This handle of a pocket tube bender carries the form that tube is wrapped round. Measure from its pivot axis and from the link's top face, on which it turns.

- Pivot: 7.02 mm shoulder; round it the link's collar, 12 across, 4.5 high. The rivet head is at 14.3, over springs 14 across and 2.2 high when squeezed.
- Tubes of 6.35, 4.76 and 3.18 mm: centres 6.5, 13.9 and 19.6 high, outer sides 18.8, 19.0 and 19.2 from the axis. The pressing shoe sweeps 120 degrees round at 18.1.
- Tails leave 86 degrees from the grip and must be held 17 mm along, against 420 N (largest) and 210 N (middle).
- The link, 23 wide, swings beneath with the shoe.
- The hand gives 150 N at 80 mm.

Users read 45 and 90 degrees on it and hang it on a 5 mm peg. Damp vans; 50,000 a year.

Three curved grooves, a grip and a tail stop in one piece suit die casting at 50,000 a year. I choose A380 aluminium for low weight, powder coated against damp.

The grooves are 0.4 mm wider than the tubes for the coat. Their flanges end at radius 17.6, which clears the shoe by 0.5 mm. At the bend's start the grooves curl away, so no edge marks the tube.

A post on a 3 mm plate holds the tails on one drafted face. The middle tube loads it worst: 210 N, 12.4 mm above the plate's middle, is 2.6 N m. The bare plate would reach about 180 MPa, above the alloy's 160, so a rib runs beneath it, outside the link's path.

The boss has a 5 mm deep socket for the collar, a shallow well for the springs and a bore reamed to 7.12. The T-section grip ends in a 6 by 14 slot. The ticks are cast.

The part in build123d (millimetres):

```python
"""Mandrel handle. Its origin is on the pivot axis, in the middle of the web, 6.5 mm above the link's top face."""

from math import cos, radians, tan
from build123d import *

DRAFT, CORE_DRAFT, MARK_DRAFT, EDGE = 1.5, 3, 20, 0.8
BOSS_R, BOSS_H, JAW_H = 10.5, 13, 23
HALF = BOSS_H / 2
TOP = JAW_H - HALF
BORE = 7.12  # reamed, 9/32 inch undersize
GROOVES = [(6.35, 6.5, 15.8), (4.76, 13.9, 16.8), (3.18, 19.6, 17.8)]
GROOVE_PLAY, LIP = 0.4, 0.5
CURL_AT = 7  # where tube enters the mandrel and leaves the shoe, the grooves curl away about an axis this far from the pivot
TICKS, TICK_L, TICK_W, TICK_DEPTH = (45, 90), 4.2, 1, 0.4
WEB_T, WEB_EDGE, RIM_T, GRIP_R = 5, 1.2, 3.2, 250
RIM_ROWS = [(HALF, 0), (5.8, 1), (5.3, 1.2), (4.9, 1.2), (4.5, 1.2), (4.3, 1.2), (4.1, 1.2)]  # half height, crown
TAIL_ANGLE = 4  # to +x; it helps the bend to reach 120 degrees before the grips meet
MANDREL_R, WALL_FOOT, WALL_TOP = 17.6, 10.5, 12
SECTOR_X, SECTOR_Y, SECTOR_ROUND = 3, 8.2, 3  # its two end faces, and the radius of the flanges' corner at the start
ARM_ANGLE, KNEE_X, KNEE_R, MANDREL_RIM_Y = 45, 25.6, 4.5, 15
KNEE_Y = KNEE_X * tan(radians(ARM_ANGLE)) - BOSS_R / cos(radians(ARM_ANGLE))
MANDREL_GRIP = (35, 13.5)  # straight length, angle of the arc
MANDREL_WEB = [(6.5, -6.5, 2), (24.8, 12, 2), (24.8, 76, 230), (20, 101, 1.6), (14, 99, 1.6), (18, 63, 200), (11.7, 27, 10), (-11, 5, 2)]
MANDREL_CORE = (7.9, 4, 10, 152, 262)  # radius, width, depth, angles
LOOP_R, LOOP_W, LOOP_L, LOOP_CURL = 3, 2.8, 8, 70
PLATE_X, PLATE_T, PLATE_EDGE = 26.5, 3, 1.4
POST_W, POST_OUT, POST_LEAN, POST_ROOT = 10, 27.8, 16, 2  # out: its back, from the axis
POST_IN = GROOVES[0][2] + (GROOVES[0][0] - GROOVE_PLAY) / 2  # its face, from the axis, level with the lowest groove
RIB_X, RIB_Y, RIB_W, RIB_H = 21.6, (-24, 7), 5.6, 3.2  # under the plate, it carries the post's moment to the arm
LINK_L = 36
SOCKET_D = 14
SOCKET_H = 5
HEAD_GAP = 1.3
WELL_D = 14.6
STIFF = (0.5, 0.9)
STACK, SQUEEZE = 3, 0.175  # each disc is squeezed so far even when the coat has worn off the thrust faces


def polar(r, angle):
    return Vector(r, 0).rotate(Axis.Z, angle)


def outline(corners):
    """A face from corners (x, y, radius)."""
    with BuildSketch() as sketch:
        with BuildLine():
            FilletPolyline([c[:2] for c in corners], radius=[c[2] for c in corners], close=True)
        make_face()
    return sketch.sketch


def disc(d):
    """A round face."""
    with BuildSketch() as sketch:
        Circle(d / 2)
    return sketch.sketch


def pad(face, z0, z1, edge=EDGE, lean=DRAFT):
    """A drafted block that narrows from z0 to z1, where its edge is rounded. The face is its size at z = 0."""
    with BuildPart() as block:
        extrude(face.moved(Pos(Z=z0)), z1 - z0, dir=(0, 0, 1))
        draft(block.faces().sort_by(Axis.Z)[1:-1], Plane.XY, lean if z1 > z0 else -lean)
        if edge:
            fillet(block.faces().sort_by(Axis.Z)[-1 if z1 > z0 else 0].edges(), edge)
    return block.part


def roots(part, z):
    """The inside corners where walls stand on the level z."""
    level = part.faces().filter_by(Plane.XY).filter_by_position(Axis.Z, z - 0.01, z + 0.01)
    beside_wall = lambda edge: any(part.solid().is_inside(edge @ 0.5 + polar(0.1, a) + (0, 0, 0.2)) for a in (0, 120, 240))
    return level.edges().filter_by(lambda edge: edge.length > 2 and beside_wall(edge))


def footing(wall, z, top, plan):
    """The foot of a wall, with its fillet onto the level z, as far as it lies within plan and under top."""
    with BuildPart() as foot:
        with Locations((0, 0, z - 0.5)):
            Box(80, 80, 1)
        add(wall)
        fillet(roots(foot.part, z), EDGE)
        add(pad(plan, z - 0.8, top, 0), mode=Mode.INTERSECT)
    return foot.part


def grip_line(start, heading, straight, angle):
    """The outside of a grip: straight, then an arc, to the left if the angle is positive."""
    with BuildLine() as line:
        first = PolarLine(start, straight, heading)
        JernArc(first @ 1, first % 1, GRIP_R, angle)
    return line.wire()


def rim_sections(line, side):
    """Upper halves of the crowned rim along a grip's line; side is 1 if the web lies to its left, else -1."""
    sections, lean = [], tan(radians(DRAFT))
    for k, (high, crown) in enumerate(RIM_ROWS):
        t = k / (len(RIM_ROWS) - 1)
        with BuildSketch(Plane(line @ t, x_dir=(line % t).rotate(Axis.Z, 90 * side), z_dir=line % t * side)) as section:
            with BuildLine():
                shoulder = (high * lean + crown, high)
                TangentArc((0, 0), shoulder, tangent=(lean, 1)) if crown else Line((0, 0), shoulder)
                Polyline(shoulder, (RIM_T - high * lean, high), (RIM_T, 0), (0, 0))
            make_face()
            fillet(section.vertices().group_by(Axis.Y)[-1], EDGE)
        sections.append(section.sketch.face())
    return sections


def grooved(corners, face_x, side):
    """The section of the mandrel (side 1) or shoe (side -1): corners (x, z, radius), with three U grooves in the face at face_x."""
    with BuildSketch(Plane.XZ) as section:
        add(outline(corners))
        for tube, height, radius in GROOVES:
            flank = polar((tube + GROOVE_PLAY) / 2, 90 + CORE_DRAFT)
            mouth = flank + polar(tube, CORE_DRAFT)
            with BuildLine(mode=Mode.PRIVATE) as groove:
                ThreePointArc(flank, (-flank.length, 0), (flank.X, -flank.Y))
                Polyline(flank, mouth, (mouth.X, -mouth.Y), (flank.X, -flank.Y))
            with Locations((radius if side > 0 else LINK_L - radius, height - HALF)):
                add(Face(groove.wire()), mode=Mode.SUBTRACT)
        fillet(section.vertices().filter_by_position(Axis.X, face_x - 0.01, face_x + 0.01).sort_by(Axis.Y)[1:-1], LIP)
    return section.sketch


def tick():
    """A mark sunk into the top of a jaw, from its face at x = 0 inward."""
    with BuildSketch() as mark:
        SlotOverall(2 * TICK_L, TICK_W)
    return pad(mark.sketch, 0, -TICK_DEPTH, 0, MARK_DRAFT).moved(Pos(Z=TOP))


def pockets(radius, width, depth, start, end):
    """What is cored out under a boss: the socket for the link's collar, and a curved pocket behind the grooves."""
    with BuildSketch() as pocket:
        SlotArc(Edge.make_circle(radius, start_angle=start, end_angle=end), width)
    return pad(disc(SOCKET_D), -HALF, SOCKET_H - HALF, EDGE, CORE_DRAFT) + pad(pocket.sketch, -HALF, depth - HALF, 0.6, CORE_DRAFT)


def well_z(spring):
    """The level of a handle on which its stack of disc springs stands."""
    return HALF + HEAD_GAP - STACK * (spring[1] - SQUEEZE)


def well(spring):
    """The room for that stack in the top of the boss."""
    return pad(disc(WELL_D), 0, well_z(spring) - HALF, 0, CORE_DRAFT).moved(Pos(Z=HALF))


def mandrel_head():
    """The plan of the boss, and of the rim as far as the knee."""
    knee = Vector(KNEE_X, KNEE_Y)
    inner_knee = knee + (-RIM_T, RIM_T * tan(radians(45 - ARM_ANGLE / 2)))
    with BuildSketch() as head:
        with BuildLine():
            outer = FilletPolyline(polar(BOSS_R, ARM_ANGLE - 90), knee, knee + (0, 8), radius=KNEE_R)
            inner = FilletPolyline(polar(BOSS_R - RIM_T, ARM_ANGLE - 90), inner_knee, knee + (-RIM_T, 8), radius=3)
            Line(outer @ 0, inner @ 0)
            Line(outer @ 1, inner @ 1)
        make_face()
        Circle(BOSS_R)
        fillet(head.vertices().sort_by_distance((BOSS_R, 0))[0], 3.5)
    return head.sketch


def mandrel_grip():
    """Boss, rim, web and hanging loop."""
    line = grip_line((KNEE_X, MANDREL_RIM_Y), 90, *MANDREL_GRIP)
    along, inward = line % 1, (line % 1).rotate(Axis.Z, 90)
    eye = line @ 1 + inward * (RIM_T + LOOP_R + 0.1)
    with BuildSketch() as loop, Locations(eye + inward * 0.3 - along * LOOP_L / 2):
        SlotCenterToCenter(LOOP_L, 2 * (LOOP_R + LOOP_W), rotation=90 + MANDREL_GRIP[1])
    with BuildSketch() as slot, Locations(eye - along * LOOP_L / 2):
        SlotCenterToCenter(LOOP_L, 2 * LOOP_R, rotation=90 + MANDREL_GRIP[1])
    sections = rim_sections(line, 1)
    with BuildPart() as curl:  # the rim runs on round the loop's end
        revolve(sections[-1], Axis(eye, (0, 0, 1)), LOOP_CURL + 1)
        split(bisect_by=Plane(eye, z_dir=-(along.rotate(Axis.Z, LOOP_CURL) + (0, 0, 0.2))))
        fillet(curl.faces().sort_by(Axis.X)[0].edges().sort_by(Axis.Z)[1:], 0.6)
    with BuildPart() as grip:
        add(pad(mandrel_head(), 0, HALF))
        split(bisect_by=Plane(line @ 0, z_dir=-(line % 0)))
        loft(sections)
        add(curl.part)
        add([pad(web, 0, WEB_T / 2, WEB_EDGE) for web in (outline(MANDREL_WEB), loop.sketch)])
        fillet(roots(grip.part, WEB_T / 2), EDGE)
        add(pad(slot.sketch, HALF, 0, 0, CORE_DRAFT), mode=Mode.SUBTRACT)
        mirror(about=Plane.XY)
    return grip.part


def tube_stop():
    """The plate beside the mandrel, with the post that holds the tube's tail."""
    post_x, edge_y, floor = PLATE_X - POST_W, 0.3 - MANDREL_R, PLATE_T - HALF
    plan = outline([(-1, -8, 0), (-1, edge_y, 0), (post_x + 0.5, edge_y, 3), (post_x + 0.5, -POST_IN - 4, 0), (PLATE_X, -POST_IN - 4, 0),
                    (PLATE_X, KNEE_Y - 2, 12), (KNEE_X - 1, KNEE_Y + 2.5, 0), (4, -8, 0)])
    with BuildPart() as plate:
        add(pad(plan, -HALF, PLATE_T - HALF, 0))
        for end, radius in ((0, PLATE_EDGE), (-1, 0.5)):
            rim = plate.faces().sort_by(Axis.Z)[end].edges()
            fillet([rim.sort_by(Axis.X)[-1], rim.sort_by_distance((post_x / 2, edge_y - 1))[0]], radius)
    skirt = footing(pad(mandrel_head(), floor, 0, 0), floor, 0, offset(plan, -0.7, kind=Kind.INTERSECTION))  # here the arm's draft runs on down
    inside = lambda z: post_x * tan(radians(TAIL_ANGLE)) - (POST_IN + z * tan(radians(DRAFT))) / cos(radians(TAIL_ANGLE))
    outside = lambda z: z * tan(radians(POST_LEAN)) - POST_OUT
    with BuildSketch() as rib, Locations((RIB_X, sum(RIB_Y) / 2)):
        SlotOverall(RIB_Y[1] - RIB_Y[0], RIB_W, rotation=90)
    with BuildPart() as post:
        with BuildSketch(Plane.YZ.offset(post_x)):
            add(outline([(-10, -HALF, 0), (-10, floor, 0), (inside(floor), floor, POST_ROOT), (inside(TOP), TOP, 0), (outside(TOP), TOP, 0), (outside(-HALF), -HALF, 0)]))
        extrude(amount=POST_W / cos(radians(TAIL_ANGLE)), dir=polar(1, TAIL_ANGLE))
        draft(post.faces().filter_by(Axis.X), Plane.XY, DRAFT)
        fillet(post.edges() - post.faces().sort_by(Axis.Y)[-1].edges(), PLATE_EDGE)
        add(plate.part)
        add(skirt)
        add(pad(rib.sketch, 0, -RIB_H, EDGE, CORE_DRAFT).moved(Pos(Z=-HALF)))
        fillet(post.faces().filter_by(Plane.XY).sort_by(Axis.Z)[1].inner_wires().edges(), 0.6)
    return post.part


def sector_zone(reach):
    """The drafted quarter that bounds the mandrel's sector; reach is its depth at the start of the bend."""
    quarter = outline([(SECTOR_X, SECTOR_Y, 0), (-80, SECTOR_Y, 0), (-80, -reach - 15, 0), (SECTOR_X, -reach, SECTOR_ROUND)])
    with BuildPart() as zone:
        add(pad(quarter, -HALF, TOP, 0.7, CORE_DRAFT))
        split(bisect_by=Plane((0, SECTOR_Y), z_dir=(0, -1, tan(radians(CORE_DRAFT)))))
    return zone.part


start = TAIL_ANGLE - 90
wall = [(CURL_AT + 0.5, -HALF, 0), (MANDREL_R, -HALF, PLATE_EDGE), (MANDREL_R, TOP, EDGE), (CURL_AT + 0.5, TOP, 0)]
bowl = [(0, HALF, 0), (WALL_FOOT, HALF, 3), (WALL_TOP, TOP, EDGE), (MANDREL_R, TOP, 0), (MANDREL_R, TOP + 1, 0), (0, TOP + 1, 0)]
section = Rot(Z=start) * grooved(wall, MANDREL_R, 1)
with BuildPart() as handle:
    revolve(section, -Axis.Z, 180)
    revolve(section, Axis(polar(CURL_AT, start), (0, 0, 1)), 90)
    revolve(Plane.XZ * outline(bowl), Axis.Z, mode=Mode.SUBTRACT)
    add(sector_zone(MANDREL_R + 0.7), mode=Mode.INTERSECT)
    add(mandrel_grip())
    add(tube_stop())
    add([pockets(*MANDREL_CORE), well(STIFF)], mode=Mode.SUBTRACT)
    with Locations([Rot(Z=start - angle) * Pos(MANDREL_R, 0) for angle in TICKS]):
        add(tick(), mode=Mode.SUBTRACT)
    Hole(BORE / 2)

result = handle.part
```
